Room air cools a photographic dark cabinet through two slots, each 200 x 12 mm. Each slot needs a cover that passes air and holds back light.
- One slot is in an upright steel bulkhead, the other in the steel floor. The same cover should serve both.
- Air flow is about 5 l/s through each slot.
- Over the floor slot a drawer passes 14.3 mm above the floor.
- The floor slot also drains up to 30 ml of spilt buffer, which must be able to reach it.
- Behind the bulkhead, a circuit board begins 39 mm above the slot's centre.
- The cover never has to come off.
- 500 a year, two per cabinet.

Air can turn a corner and light cannot, so the cover is a stepped strip: a 14 mm flange for spot welds, a 10 mm step away from the slot, and a shield lying across it. It is laser cut from 1.2 mm DC01 steel, bent twice, and coated black after welding so that light striking it is mostly absorbed.

The gap under the shield is 10 x 224 = 2,240 mm², close to the slot's 2,400 mm², so it hardly throttles the flow. At 5 l/s the air moves at 2.2 m/s.

The shield reaches 12 mm past the slot at its free edge and at both ends. Light must leave the slot at more than atan(12 / 10) = 50° from straight to miss it. Such flat rays can still escape and rely on dark surfaces beyond.

The whole strip stands 11.2 mm high, which leaves 3.1 mm under the drawer. Its open edge lets buffer run in to the floor slot.

CAD program (build123d, mm):

```python
"""Vent baffle. Lets air through a slot, and holds back light that leaves it within 50 degrees of straight."""

from math import atan2, cos, degrees, radians, sin
from build123d import *

sheet = 1.2
vent_w = 200


def turned(radius, angle):
    return radius * cos(radians(angle)), radius * sin(radians(angle))


def rounded(corners, inset=0):
    """A polygon of (x, y, corner radius)."""
    with BuildSketch() as shape:
        Polygon(*[c[:2] for c in corners], align=None)
        for x, y, *radius in corners:
            if any(radius):
                fillet(shape.vertices().sort_by_distance((x, y, 0))[0], radius[0])
        if inset:
            offset(amount=-inset, kind=Kind.INTERSECTION)
    return shape.sketch


def folded(t, *points):
    """The section of bent sheet that lies left of a run of (x, y); inside radius t, or a point's third number."""
    heads = [atan2(b[1] - a[1], b[0] - a[0]) for a, b in zip(points, points[1:])]
    near, far = [], []
    for (x, y, *given), a, b in zip(points, heads[:1] + heads, heads + heads[-1:]):
        turn, r = atan2(sin(b - a), cos(b - a)), given[0] if given else t
        dx, dy = turned(t / cos(turn / 2), degrees(a + turn / 2) + 90)
        near.append((x, y, turn and r + t * (turn > 0)))
        far.append((x + dx, y + dy, turn and r + t * (turn < 0)))
    return rounded(near + far[::-1])


length = vent_w + 24
deep = 10
drop = 18

with BuildPart() as baffle:
    with BuildSketch(Plane.YZ):
        add(folded(sheet, (0, 24), (0, 10), (deep, 10), (deep, -drop)))
    extrude(amount=length / 2, both=True)

result = baffle.part
```
